Fumes from three bays of a laser cutter are drawn sideways out of scrap carts, through this part, into a 200 mm hose. In mm, with x from the rearmost of three cross beams 1,050 apart, y from the bed's centre line and z from the floor: the beams' undersides are at z 310, the legs start at y 920 and their foot plates, at z 125 to 150, at y 915, the hose's spigot joins at x −200, z 183, and the carts' sides run at y 717, with wheels 65 high reaching y 757. Three gates slide at y 771 to 775, before a windowed wall at y 777; their bodies reach z 228 and their 40 wide ears z 266, and they must stay in at work, yet lift 22 and come out toward the carts with the ears at x 380 and 840, and 1,050 and 2,100 further on; slag gets in, and 100 are needed yearly.

I fold the duct from one 3,450 mm length of 2 mm DC01, laser-cut first, so it has no joints along its run. It is a channel open toward the carts, 145 mm deep and 236 mm high, welded under the beams, 10 mm clear of the legs and 5 mm clear of their foot plates. Behind the windowed wall remain 129 x 232 mm = 299 cm², about the area of the 196 mm spigot hole.

- **Lip.** The front edge hangs down to z 254, which overlaps the gates' ears by 12 mm and keeps them in. Six notches, 50 mm wide and up to z 290, let the raised ears out. The raised bodies, at z 250, pass under the lip.
- **Floor.** It is flat, with no groove for slag to lodge in, and lies 9 mm above the cart wheels.
- **Sill.** The floor runs on to y 724, over the wheels. Its edge is 7 mm from the carts' sides and guides them in.

CAD program (FreeCAD, mm):

```python
"""Fume duct. Its lip keeps the gates in. Its floor has no groove in which slag could lodge, and runs out in a sill that guides the carts.

The rearmost of the three cross beams lies at x = 1400; y and z are measured from the bed's centre line and the floor.
"""

import math
import FreeCAD as App
import Part
from FreeCAD import Vector

SKIN = 2
BED_X0 = 200
BED_X1 = 4700
BED_MID = (BED_X0 + BED_X1) / 2
LEG_PITCH = 1050
LEG_XS = [BED_MID + k * LEG_PITCH for k in range(-2, 3)]
BAY_XS = [x + LEG_PITCH / 2 for x in LEG_XS[:-1]]
CROSS_Z0 = 310
FUME_X0, FUME_X1, FUME_Y0, FUME_Y1, FUME_Z0, FUME_LIP, SPIGOT_X, SPIGOT_Z, SPIGOT_D = 1070, 4520, 765, 910, 74, 20, 1200, 183, 200
CART_W = 1410
CART_SIDE_T = 12
FRONT = Vector(1, 0, 0)
FAR = Vector(0, 1, 0)


def outline(points):
    """A face through the square corners (point, radius); radius 0 leaves a corner sharp."""
    turns = []
    for (before, _), (corner, r), (after, _) in zip(points[-1:] + points[:-1], points, points[1:] + points[:1]):
        if r:
            a, b = (before - corner).normalize(), (after - corner).normalize()
            turns.append([corner + a * r, corner + (a + b) * (r * (1 - math.sqrt(0.5))), corner + b * r])
        else:
            turns.append([corner])
    edges = []
    for turn, following in zip(turns, turns[1:] + turns[:1]):
        if len(turn) == 3:
            edges.append(Part.Arc(*turn).toShape())
        edges.append(Part.LineSegment(turn[-1], following[0]).toShape())
    return Part.Face(Part.Wire(edges))


def rectangle(u0, u1, v0, v1, radius):
    return [(u0, v0, radius), (u1, v0, radius), (u1, v1, radius), (u0, v1, radius)]


def prism(axis, start, end, section):
    """Extrudes a section along an axis; (u, v) are (y, z) along X and (x, z) along Y."""
    if axis == "X":
        points, way = [(Vector(start, u, v), r) for u, v, r in section], FRONT
    else:
        points, way = [(Vector(u, start, v), r) for u, v, r in section], FAR
    return outline(points).extrude(way * (end - start))


ROUND_STROKE = 100
ROD_NUT = 33
GATE_NECK = 30
WINDOW_W = 90
FUME_Z, FUME_R, FUME_HOOD = 185, 4, 56
EAR_W = 40
EAR_XS = (100, 560)
GATE_RELEASE = 60
SILL_Y = CART_W / 2 + CART_SIDE_T + 7
WINDOW_XS = [GATE_NECK + 30 + WINDOW_W / 2 + 2 * k * ROUND_STROKE for k in range(3)]  # from the gate's tab
DAMPER_XS = [x - WINDOW_XS[1] - ROD_NUT - ROUND_STROKE for x in BAY_XS[1:]]

# the folded sheet, from the lip over the top and down the back to the sill
face = [
    (FUME_Y0, CROSS_Z0 - FUME_HOOD, 0),
    *rectangle(FUME_Y0, FUME_Y1, CROSS_Z0, FUME_Z0, FUME_R + SKIN)[:3],
    (SILL_Y, FUME_Z0, 0),
]
back = [
    (FUME_Y0 + SKIN, CROSS_Z0 - FUME_HOOD, 0),
    *rectangle(FUME_Y0 + SKIN, FUME_Y1 - SKIN, CROSS_Z0 - SKIN, FUME_Z0 + SKIN, FUME_R)[:3],
    (SILL_Y, FUME_Z0 + SKIN, 0),
]
duct = prism("X", FUME_X0, FUME_X1, face + back[::-1])

for x in [damper + ROD_NUT + ROUND_STROKE + GATE_RELEASE + ear for damper in DAMPER_XS for ear in EAR_XS]:
    duct = duct.cut(prism("Y", FUME_Y0, FUME_Y0 + SKIN, rectangle(x - EAR_W / 2 - 5, x + EAR_W / 2 + 5, FUME_Z, CROSS_Z0 - FUME_LIP, 3)))
duct = duct.cut(Part.makeCylinder(SPIGOT_D / 2 - SKIN, SKIN, Vector(SPIGOT_X, FUME_Y1 - SKIN, SPIGOT_Z), FAR))

result = duct
Part.show(result)
```
